An X-ray tube lies upright in a housing whose back must come off while hose and support stay in place; this is the lower half of that back. From the focal spot, x points away from the collimator, y up, and the rear face is 165 mm behind. The head is 200 mm wide with corners of radius 26. The front cover meets this one beside the focal spot, the upper half at y 0, and a cap closes the bottom, its rim at y −206. Behind, a support of 100 mm diameter is centred at x −52, y 0, its stop pins reaching 35 mm in from the rear face, and a hose flange, 72 × 100 mm with rounded ends, at x 33, y −52. A plate just inside has M4 threads at y −90, x −58 and −16. It is earthed, and the cover, which can be touched, must take its earth from it. The collimator's collar, 140 × 208 mm, enters on the −x side. The tube's heat needs a way for air. 200 a year.

What decides the shape is the way off. Support and hose both stand in the back, so the cover can only slide down along the tube, and every opening for them must run out at its upper edge. The notch under the support has a straight floor at y −52, 2 mm below it, and runs on round the −x corner to 38.5 mm from the rear face, past the stop pins; the one round the hose flange leaves 1 mm.

I laser-cut the blank with all its openings from 1.52 mm aluminium, then roll the two corners to 26 mm, and powder-coat it. On the outside, a spot of 9 mm round each screw hole is masked, so that the screw's head seats on bare metal and earths the cover. No forming tool is needed for a shape with bends in one direction.

The cover is 208 mm high and overlaps the bottom cap's rim by 2 mm. It stops 0.3 mm short of the upper half's seam and 0.5 mm short of the front cover's. Two screws hold it to the plate behind. Near the bottom, two slots of 54 × 5 mm let cool air in beside the tube's lower end.

CAD program (CadQuery, mm):

```python
"""Head back cover."""

import cadquery as cq

BALANCE = 52  # the swivel's axis passes through the head's centre of mass, this far from the focal spot toward the collimator
SKIN = 1.52
SEAM = 0.3
ELBOW_FLANGE = (36, 50, 30)
HEAD_HALF = 100
HEAD_DEPTH = 165
HEAD_HEIGHT = 208
HEAD_CORNER = 26
CRADLE_BACK = SKIN - HEAD_DEPTH + 35
SUPPORT_D = 100
HEAD_PORT = (33, -52)
HEAD_BACK_SCREWS = [(-58, -90), (-16, -90)]
CLEAR = 4.5
SUPPORT_GAP = SUPPORT_D / 2 + 2


def trough(half, bottom, corner):
    """A block from the bottom up to the cover's rim, rounded along its two lower edges."""
    return (
        cq.Workplane("XY", origin=(0, -HEAD_HEIGHT, bottom))
        .box(2 * half, HEAD_HEIGHT - SEAM, -0.5 - bottom, centered=(True, False, False))
        .edges("|Y and <Z")
        .fillet(corner)
    )


# The back is parted at the swivel's axis, so that each half slides off its end of the tube, past the support and the hose.
cover = trough(HEAD_HALF, -HEAD_DEPTH, HEAD_CORNER).cut(
    trough(HEAD_HALF - SKIN, SKIN - HEAD_DEPTH, HEAD_CORNER - SKIN)
)

# round the collimator's collar
cover = cover.cut(cq.Workplane("XY", origin=(-HEAD_HALF + 2, 0, 0)).box(6, 2 * 72, 2 * 106))

back = cq.Workplane("XY", origin=(0, 0, -HEAD_DEPTH))

# round the tube support and its stop pins
support_notch = (
    back.moveTo(-HEAD_HALF - 1, -SUPPORT_GAP)
    .lineTo(-BALANCE, -SUPPORT_GAP)
    .threePointArc((SUPPORT_GAP - BALANCE, 0), (-BALANCE, SUPPORT_GAP))
    .lineTo(-HEAD_HALF - 1, SUPPORT_GAP)
    .close()
    .extrude(CRADLE_BACK + 2 + HEAD_DEPTH)
)
screws = back.pushPoints(HEAD_BACK_SCREWS).circle(CLEAR / 2).extrude(SKIN)
vents = back.pushPoints([(-31, -194), (31, -194)]).slot2D(54, 5).extrude(SKIN)  # for the tube's heat

# round the elbow
(x, y), (wide, long, corner) = HEAD_PORT, (v + 1 for v in ELBOW_FLANGE)
left, right, low = x - wide, x + wide, y - long
elbow = (
    back.moveTo(-BALANCE, -SUPPORT_GAP)
    .lineTo(left - 5, -SUPPORT_GAP)
    .tangentArcPoint((left, -SUPPORT_GAP - 5), relative=False)
    .lineTo(left, low + corner)
    .tangentArcPoint((left + corner, low), relative=False)
    .lineTo(right - corner, low)
    .tangentArcPoint((right, low + corner), relative=False)
    .lineTo(right, 0)
    .lineTo(-BALANCE, 0)
    .close()
    .extrude(SKIN)
)

result = cover.cut(support_notch).cut(screws).cut(vents).cut(elbow)
```
